A quadcopter lands on flat feet that stand in pairs, one on each side of every arm. Heights are from the floor and distances from the hub's centre, along the arm.

- The arm is 12 mm square, with its middle 38 mm above the floor, and ends at 147.5 mm.
- Two horizontal M3 screws hold the pair to the arm, at 129.5 and 139.5 mm.
- A motor mount lies on the arm, with its underside at 44 mm.
- A speed controller on the arm reaches out to 125 mm.
- A 705 g craft dropped flat from 100 mm brings about 0.09 J to each foot.
- One part should serve on either side of any arm, as spares are bought in bulk.
- Dry halls and short grass.
- 16,000 a year; inside corners of at least 1.2 mm radius.

One spare for all eight places means a flat part with no hand. It is routed from 1.6 mm FR4, which needs no mould.

The head spans 126.5 to 143 mm along the arm and takes both screws, so the leg can't swing. It starts beyond the speed controller, and its top, at 42.5 mm, stays 1.5 mm below the motor mount.

From the head the leg slopes inward to an 8 mm wide foot at 112.5 to 120.5 mm. The foot's middle is 18 mm inboard of the middle of the two screws, so a landing bends the leg in its own plane, where the sheet is deep. A four-sided window splits the shank into two limbs and saves mass. Its corners, like the outline's, are rounded to 1.2 mm for the cutter.

The sheet is much weaker sideways, when the craft lands sliding. Both that case and the flat drop are still to be tested.

CAD program (CadQuery, mm):

```python
"""Leg. Lying flat: x along the arm, y the height above the floor."""

import cadquery as cq

SHEET = 1.6
CORNER_R = 1.2  # the least inside radius of a routed plate
M3_HOLE = 3.2
ARM_Z = 38
LEG_SCREWS = (129.5, 139.5)
LEG_TOP, LEG_KNEE_IN, LEG_KNEE_OUT = 42.5, 30, 32.5
LEG_HEAD = (126.5, 143)
LEG_FOOT = (112.5, 120.5)
LEG_WINDOW = ((128.5, 27), (134, 27), (123.5, 11), (120, 11))

leg = (
    cq.Workplane("XY")
    .polyline([(LEG_FOOT[0], 0), (LEG_FOOT[1], 0), (LEG_HEAD[1], LEG_KNEE_OUT), (LEG_HEAD[1], LEG_TOP),
               (LEG_HEAD[0], LEG_TOP), (LEG_HEAD[0], LEG_KNEE_IN)])
    .close()
    .polyline(LEG_WINDOW)
    .close()
    .extrude(SHEET)
    .edges("|Z")
    .fillet(CORNER_R)
    .faces(">Z")
    .workplane(origin=(0, 0, 0))
    .pushPoints([(x, ARM_Z) for x in LEG_SCREWS])
    .hole(M3_HOLE)
)

result = leg
```
